A drone's right outer wing plugs onto its centre wing. This part closes the plug-in end. Datum: the centre wing's end face, x outboard, y forward, z up from the chord plane.

- It continues the wing's section, y = 145 to -157 and 37 mm thick, and tilts it up 3.6° about a line at x = 4, z = 6. The first rib is 33 mm beyond that line.
- A 22 mm joiner tube, bent at the line, passes at y = 50, z = 6.
- An 8 mm pin at y = -42, z = 4 stops the panel twisting, with about 40 N. Its 11 mm head begins at x = 12.
- The aileron's end plate swings ±20°, 22 mm beyond the line, about y = -60, z = 15 in the tilted panel (16.4 from the datum). A 2 mm pivot pin, entered from inboard, takes 55 N.
- A servo with a 19 mm arm works in that plane, its shaft at y = 2, z = 11 in the tilted panel (12.4 from the datum). The arm is 2 mm thick, and its hub sits 3.9 mm deep on the shaft. Servo and plug come out inboard.
- 100 a year, outdoors in full sun.

So many bores and slots at two angles would take several set-ups to machine. Printed in ASA, which stands sunlight, they come in one piece, built up from the flat face that meets the centre wing.

It is a shell with 1.2 mm walls and a 1.6 mm end face. The joiner carries the bending, so it needs only a sleeve with a 1.5 mm wall, bored 22.4 mm along the tilted panel. The anti-twist pin gets a thicker boss, 13 mm across, that ends just short of its head.

A 6.4 mm lug beside the aileron's end plate holds the pivot pin, and a straight way through it lets the pin in from inboard. Aft of the hinge the block is cut back to give the aileron room, and a slot in the top frees the servo's arm. An opening in the end face, 65 mm long, lets the plug hang out and is large enough for the servo without its arm. So the arm must come off first. The slot is too short to turn it flat, and its hub needs 3.9 mm to slide inboard off the shaft. A slot that started 3.5 mm inboard of the arm's plane would leave it only 2.5 mm; this one starts 6 mm inboard, which gives the arm 5 mm, and it then lifts out through the slot.

The part in FreeCAD (millimetres):

```python
"""Root block right."""

import math
import FreeCAD as App
import Part
from FreeCAD import Vector


def pos(x, y, z):
    return App.Placement(Vector(x, y, z), App.Rotation())


def rot(axis, angle):
    return App.Placement(Vector(0, 0, 0), App.Rotation(axis, angle))


X, Y, Z = Vector(1, 0, 0), Vector(0, 1, 0), Vector(0, 0, 1)

GLUE = 0.1
SPAN, DIHEDRAL = 3200, 3.6
NOSE_Y, HINGE_Y, TAIL_Y = 145, -60, -157  # leading edge, aileron hinge and trailing edge at the root
HINGE_ROOT, HINGE_TIP, UNDER = 15, 9.7, 0.48  # height of the upper surface at the hinge; depth of the lower one as its share
CENTRE_END = 662
KINK = 666
PANEL_START = 33
TIP = (SPAN / 2 - KINK) / math.cos(math.radians(DIHEDRAL))
SPAR = (50, 6)
REAR_SPAR = (-42, 4)
JOINER_D = 22
PIN_D = 8
HINGE_GAP = 0.3
PIVOT_LUG, PIVOT_LUG_D, PIVOT_EYE_D, PIVOT_D, PIVOT_LONG = (1.2, 6.2), 6.4, 5.6, 2, 8  # a pin through the horn takes the pushrod's force
SERVO_REACH = 11  # from the arm's plane to the rib that carries the servo
AILERON_SERVO_Z = 11
WING_SLOPE = HINGE_ROOT / (HINGE_Y - TAIL_Y)
HINGE_DROP = (HINGE_ROOT - HINGE_TIP) / (TIP - PANEL_START)
HORN_AT = PANEL_START - SERVO_REACH
RAISED = pos(KINK, 0, SPAR[1]) * rot(Y, -DIHEDRAL) * pos(0, 0, -SPAR[1])
AILERON_HINGE = RAISED * pos(PANEL_START, HINGE_Y, HINGE_ROOT) * rot(Y, math.degrees(math.atan(HINGE_DROP))) * pos(-SERVO_REACH, 0, 0)


def placed(place, shape):
    return shape.transformed(place.toMatrix())


def at(place, *point):
    return place.multVec(Vector(*point))


def steps(first, last, count):
    return [first + (last - first) * k / (count - 1) for k in range(count)]


def lines(*points):
    return [Part.LineSegment(a, b).toShape() for a, b in zip(points, points[1:])]


def spline(points):
    curve = Part.BSplineCurve()
    curve.interpolate(Points=points, Parameters=[float(k) for k in range(len(points))])
    return curve.toShape()


def block(x=(-2000, 2000), y=(-2000, 2000), z=(-2000, 2000)):
    return Part.makeBox(x[1] - x[0], y[1] - y[0], z[1] - z[0], Vector(x[0], y[0], z[0]))


def bar(d, start, end):
    start, end = Vector(*start), Vector(*end)
    return Part.makeCylinder(d / 2, (end - start).Length, start, end - start)


def window(x, y, wide, high, r, depth):
    """A rounded rectangle about (x, y) of the root face, for cutting out."""
    box = Part.makeBox(depth, wide, high, Vector(0, x - wide / 2, y - high / 2))
    corners = [e for e in box.Edges if e.BoundBox.YLength < 0.01 and e.BoundBox.ZLength < 0.01]
    return box.makeFillet(r, corners)


def naca(s):
    return 5 * (0.2969 * s**0.5 - 0.126 * s - 0.3516 * s**2 + 0.2843 * s**3 - 0.1036 * s**4)


def contour(side, inset=0.0, short=0.0):
    """Points of the upper (1) or lower (-1) surface, from the leading edge to short of the hinge, where it has the foil's height and slope."""
    share = 1 if side > 0 else UNDER
    front, chord, high, slope = NOSE_Y - HINGE_Y, NOSE_Y - TAIL_Y, HINGE_ROOT * share, WING_SLOPE * share
    rate = (naca(front / chord + 1e-4) - naca(front / chord - 1e-4)) / 2e-4 / chord
    full = (-slope - 4 * high / front) / (rate - 4 * naca(front / chord) / front)

    def height(d):
        return full * naca(d / chord) + (high - full * naca(front / chord)) * (d / front) ** 4

    points = []
    for t in steps(0, 1, 13):
        d = (front - short) * t * t
        angle = math.atan2(height(d + 1e-3) - height(d - 1e-3), 2e-3) if t else math.pi / 2
        points.append(Vector(0, NOSE_Y - d - inset * math.sin(angle), side * (height(d) - inset * math.cos(angle))))
    return points


def profile(inset, end):
    """The whole section as a flat face across x, cut off at end; the flanks behind the hinge are straight."""
    upper, lower = (contour(side, inset, max(end - HINGE_Y, 0)) for side in (1, -1))
    lower[0] = upper[0]
    back = [upper[-1], lower[-1]]
    if end < HINGE_Y:
        top, bottom = back
        back = [
            top,
            Vector(0, end, top.z - WING_SLOPE * (top.y - end)),
            Vector(0, end, bottom.z + WING_SLOPE * UNDER * (bottom.y - end)),
            bottom,
        ]
    return Part.Face(Part.Wire([spline(upper)] + lines(*back) + [spline(lower)]))


PIN_IN = 12


def pivot_lug(place):
    """The lug for a control surface's pivot pin, and the way by which the pin goes in; z runs along the hinge, away from the horn."""
    (near, far), r = PIVOT_LUG, PIVOT_LUG_D / 2
    lug = Part.makeCylinder(r, far - near, Vector(0, 0, near)).fuse(Part.makeCone(r, r - 1.2, 4, Vector(0, 0, far)))
    pin_way = bar(PIVOT_D + 0.3, (0, 0, 0), (0, 0, far + PIVOT_LONG + 5))
    return placed(place * rot(Z, 162), lug), placed(place, pin_way)  # the lug's seam is buried in the web below the hinge


def eye_slot(place):
    return placed(place, block((-PIVOT_LUG[0], PIVOT_LUG[0]), (0, PIVOT_EYE_D / 2 + 0.5), (-PIVOT_EYE_D / 2 - 0.5, 10)))


ROOT_WALL, ROOT_FACE = 1.2, 1.8


def make_root_block_right():
    """Closes the outer wing at the kink and carries the incidence pin and the aileron's pivot. x = 0 is the face of the centre wing."""
    raised, hinge = pos(-CENTRE_END, 0, 0) * RAISED, pos(-CENTRE_END, 0, 0) * AILERON_HINGE
    rib = raised * pos(-10, 0, 0)
    out = raised.Rotation.multVec(X)
    lug, pin_way = pivot_lug(hinge * rot(Y, -90))
    corners = [(-62, -5.7), (-62, 13.4), (-130, 2.9), (-130, -0.8), (-62, -5.7)]
    rooms = profile(ROOT_WALL, HINGE_Y + 2), Part.Face(Part.makePolygon([Vector(0, y, z) for y, z in corners]))

    part = placed(rib, profile(0, TAIL_Y + 5)).extrude(out * (PANEL_START + 10 - 2 * GLUE))
    for room in rooms:
        part = part.cut(placed(rib, room).extrude(out * 50).common(block(x=(ROOT_FACE, 100))))
    part = part.fuse(bar(JOINER_D + 3.4, at(raised, -6, *SPAR), at(raised, PANEL_START - 2 * GLUE, *SPAR)))
    part = part.fuse(bar(PIN_D + 5, (1, *REAR_SPAR), (PIN_IN - GLUE, *REAR_SPAR)))
    for tool in (
        bar(JOINER_D + 0.4, at(raised, -10, *SPAR), at(raised, 50, *SPAR)),
        bar(PIN_D + 0.3, (-1, *REAR_SPAR), (20, *REAR_SPAR)),
        block(x=(-20, 2 * GLUE)),
        placed(raised, block((HORN_AT - 2.5, 50), (-200, HINGE_Y + HINGE_GAP))),  # room for the aileron
        placed(raised, block((HORN_AT - 6, 50), (-8, 12), (AILERON_SERVO_Z, 50))),  # slot for the servo's arm, with room to slide it inboard off its shaft
        block((-1, ROOT_FACE + 1), (-31, 34), (-1, AILERON_SERVO_Z + 6)),  # the servo's plug hangs out here, and the servo is drawn out
        window(95, 6, 50, 20, 9, ROOT_FACE + 1),
    ):
        part = part.cut(tool)
    part = part.fuse(lug)
    part = part.cut(pin_way).cut(eye_slot(hinge))
    return part.removeSplitter()


result = make_root_block_right()
Part.show(result)
```
